The stabiliser bar of a model helicopter's rotor carries a paddle at each end and rocks and twists with the head. Distances are from its middle and the same on both sides.

- ball bearings, bore 1.5, inner rings from 11.4 to 14.2; the bar is pushed in endways through both
- clamped levers, bore 1.55, from 14.2 to 17.2
- tubes, bore 1.6, from 51.2 to 63.7, glued on
- weights, bore 1.55, at 66, held by set screws
- paddle fittings: plain bore 1.55 from 69, with a set screw at 76.5 that keeps the paddle's angle, then an M1.4 thread from 77.8 to 81.0; the space beyond is closed at 83
- each paddle pulls outward with 45 N at 4,500 rpm
- it should spring back after a light knock

One per helicopter, 3,000 a year.

Everything along the bar has a 1.5 mm bore or just over, so a straight 1.5 mm wire does it with no machining between the ends. It must be bought ground to between 1.48 and 1.49 mm: drawn wire can come out over 1.5, and a bearing's bore up to 0.008 under, and then the bar wouldn't go in. Spring-hard stainless 301 lets it flex in a knock and return; soft wire would stay bent and throw the paddles out of line.

The ends are threaded M1.4, smaller than the wire, so they pass through the bearings. Each thread is 4.8 mm long and starts at 77.2, just before the fitting's own thread. At 164 mm overall, the bar stands 1 mm out of that thread and stops 1 mm short of the closed end, so the paddle is held by the thread and not by bottoming.

At the thread's core, 1.03 mm across, 45 N over 0.84 mm² is 54 MPa.

The part in FreeCAD (millimetres):

```python
"""Flybar."""

import FreeCAD as App
import Part
from FreeCAD import Vector

M1_4 = 1.4
FLYBAR_D = 1.5
FLYBAR_L = 164
FLYBAR_THREAD = 4.8

flybar = Part.makeCylinder(M1_4 / 2, FLYBAR_L, Vector(0, 0, -FLYBAR_L / 2))  # threaded ends for the paddles
flybar = flybar.fuse(
    Part.makeCylinder(FLYBAR_D / 2, FLYBAR_L - 2 * FLYBAR_THREAD, Vector(0, 0, FLYBAR_THREAD - FLYBAR_L / 2))
).removeSplitter()

result = flybar
Part.show(result)
```
